This link joins the shoulder and elbow reducers of a 150 kg stacking robot. Their axes are parallel and 1,000 mm apart. Heights are along the axes, from the forearm's middle plane.

Shoulder: output face at 190 mm; reducer body 284 mm across, standing below that face. Six M14 on radius 72, at 11 degrees either side of 90, 210 and 330; fifteen M8 on radius 90, at 0, 20 and 31 degrees either side of the same. Two 16 mm pins on radius 44, at 62 and 118 degrees.

Elbow: face at 175 mm; body 196 mm. Three M14 on radius 39 at 90, 210 and 330; twelve M8 on radius 58, at 8.5 and 25.5 degrees either side. Two 16 mm pins on radius 30, at 48 and 132 degrees.

Neighbours fill everything below 97 mm. Peak torques are 12,250 and 4,000 N m, with 2.4 kN sideways at the elbow. Ten a year.

Both reducers stand below their output faces, so the arm wraps round them: two cups, open downward, joined by a deep channel. That shape suits sand casting. A solid steel block for it would weigh almost 400 kg. I choose ductile iron, with 1.2 degrees of draft outside.

The arm fills heights 100 to 220 mm. It is 324 mm wide at the shoulder and 224 beyond. The skin and side walls are 9 mm, thinning to 8 round the elbow's cup, and four zigzag ribs stiffen the open side against twist. They start clear of the cups, so one core reaches every corner. At the shoulder's peak torque, the channel bends at about 50 MPa.

The cups have radii of 150 and 104 mm, clear of the bodies. Machined pads inside meet the output faces. The screws go in from outside, with sunk heads, and the pins are pressed into the arm. A slot at each cup's edge marks the joint's zero.

CAD program (CadQuery, mm):

```python
"""Upper arm."""

import math
import cadquery as cq

UPPER_LENGTH = 1000
CLEAR = {8: 9, 14: 15.5}
SINK = {8: 14, 14: 22}  # counterbores
DRAFT = 1.2
POCKET_DRAFT = 1.5
DOWEL_PRESS = 0.03
EDGE_BREAK = 0.5  # on cut edges that a hand meets
ZERO_W, ZERO_DEPTH, ZERO_L = 6, 4, 20  # at each rotary axis's zero, a slot on either side of the joint lies in line and takes a gauge key
SHOULDER_FACE = 190  # the reducer's output face
UPPER_IN, UPPER_OUT, UPPER_R, UPPER_HALF, UPPER_NECK, UPPER_EDGE = 100, 220, 162, 112, 120, 24
UPPER_WALL, UPPER_RIB, UPPER_SKIN, SHOULDER_CUP, ELBOW_CUP, CUP_FLOOR = 7, 7, 9, 150, 104, 200
TRUSS_START, TRUSS_PITCH = 190, 170  # the ribs start clear of both cups, so that the core reaches every corner
UPPER_TRUSS = [(TRUSS_START + TRUSS_PITCH * k, (-1) ** (k + 1)) for k in range(5)]
ELBOW_FACE, SHOULDER_PAD, ELBOW_PAD, DOWEL = 175, 108, 72, 16
CLUSTERS = (90, 210, 330)


def sin(a):
    return math.sin(math.radians(a))


def cos(a):
    return math.cos(math.radians(a))


def tan(a):
    return math.tan(math.radians(a))


def clusters(r, offsets, middles=CLUSTERS):
    return [(r * cos(a + b), r * sin(a + b)) for a in middles for b in offsets]


SHOULDER_OUTPUT = [(14, clusters(72, (-11, 11))), (8, clusters(90, (-31, -20, 0, 20, 31)))]
ELBOW_OUTPUT = [(14, clusters(39, (0,))), (8, clusters(58, (-25.5, -8.5, 8.5, 25.5)))]
SHOULDER_DOWELS, ELBOW_DOWELS = clusters(44, (-28, 28), (90,)), clusters(30, (-42, 42), (90,))
OUTPUT_SINK = {14: 15, 8: 9}


def upper_outline(inset=0):
    r, half, neck = UPPER_R - inset, UPPER_HALF - inset, UPPER_NECK + inset
    x = math.sqrt((r + neck) ** 2 - (half + neck) ** 2)
    meet = (x * r / (r + neck), (half + neck) * r / (r + neck))
    return (
        cq.Workplane("XY")
        .moveTo(x, -half)
        .lineTo(UPPER_LENGTH, -half)
        .threePointArc((UPPER_LENGTH + half, 0), (UPPER_LENGTH, half))
        .lineTo(x, half)
        .tangentArcPoint(meet, relative=False)
        .threePointArc((-r, 0), (meet[0], -meet[1]))
        .tangentArcPoint((x, -half), relative=False)
        .close()
    )


UPPER_HUBS = [
    (0, SHOULDER_OUTPUT, SHOULDER_DOWELS, SHOULDER_CUP, SHOULDER_PAD, SHOULDER_FACE),
    (UPPER_LENGTH, ELBOW_OUTPUT, ELBOW_DOWELS, ELBOW_CUP, ELBOW_PAD, ELBOW_FACE),
]
UPPER_ZEROS = [(x, cup - 4 + ZERO_L / 2) for x, _, _, cup, _, _ in UPPER_HUBS]


def upper_outside():
    return (
        upper_outline()
        .extrude(UPPER_OUT - UPPER_IN, taper=DRAFT)
        .faces(">Z")
        .edges()
        .fillet(UPPER_EDGE)
        .translate((0, 0, UPPER_IN))
    )


def upper_rooms():
    """Bays between zigzag ribs, open on the inner side, and the two cups in which the reducers stand."""
    bays = cq.Sketch().face(upper_outline(UPPER_WALL + 2).val())
    for x, _, _, cup, _, _ in UPPER_HUBS:
        bays = bays.push([(x, 0)]).circle(cup + 14, mode="s").reset()
    for (x0, s0), (x1, s1) in zip(UPPER_TRUSS, UPPER_TRUSS[1:]):
        angle = math.degrees(math.atan2((s1 - s0) * UPPER_HALF, x1 - x0))
        bays = bays.push([((x0 + x1) / 2, 0)]).rect(400, UPPER_RIB, angle=angle, mode="s").reset()

    rooms = []
    for bay in bays.clean().faces().vals():
        if bay.Area() > 5000:
            rounded = bay.outerWire().offset2D(-20)[0].offset2D(20)[0]
            rooms.append(
                cq.Workplane("XY")
                .add(rounded)
                .toPending()
                .extrude(UPPER_OUT - UPPER_SKIN - UPPER_IN, taper=DRAFT)
                .faces(">Z")
                .edges()
                .fillet(16)
                .translate((0, 0, UPPER_IN))
            )
    for x, _, _, cup, pad, face in UPPER_HUBS:
        rooms.append(cup_room(cup, pad, face).translate((x, 0, 0)))
    return rooms


def cup_room(r, pad, face):
    half = (
        cq.Sketch()
        .polygon(
            [
                (0, UPPER_IN),
                (r, UPPER_IN),
                (r - (CUP_FLOOR - UPPER_IN) * tan(POCKET_DRAFT), CUP_FLOOR),
                (pad + (CUP_FLOOR - face) * tan(15), CUP_FLOOR),
                (pad, face),
                (0, face),
                (0, UPPER_IN),
            ]
        )
        .vertices(">Y")
        .fillet(6)
        .reset()
    )
    return cq.Workplane("XZ").placeSketch(half).revolve(360, (0, 0, 0), (0, 1, 0))


arm = upper_outside()
for room in upper_rooms():
    arm = arm.cut(room)

for x, output, dowels, _, _, face in UPPER_HUBS:
    for screw, points in output:
        arm = (
            arm.faces(">Z")
            .workplane(origin=(x, 0, UPPER_OUT))
            .pushPoints(points)
            .cboreHole(CLEAR[screw], SINK[screw], OUTPUT_SINK[screw], UPPER_OUT - face)
        )
    arm = (
        arm.faces(">Z")
        .workplane(origin=(x, 0, UPPER_OUT))
        .pushPoints(dowels)
        .hole(DOWEL - DOWEL_PRESS, UPPER_OUT - face)
    )

# Breaks the edge at the mouth of each hole.
arm = (
    arm.faces(">Z")
    .edges("%CIRCLE")
    .filter(lambda e: e.radius() < max(SINK.values()))
    .chamfer(EDGE_BREAK)
)

zero_slots = (
    cq.Workplane("XY", origin=(0, 0, UPPER_IN))
    .pushPoints(UPPER_ZEROS)
    .slot2D(ZERO_L + ZERO_W, ZERO_W, 90)
    .extrude(ZERO_DEPTH, both=True)
)

result = arm.cut(zero_slots)
```
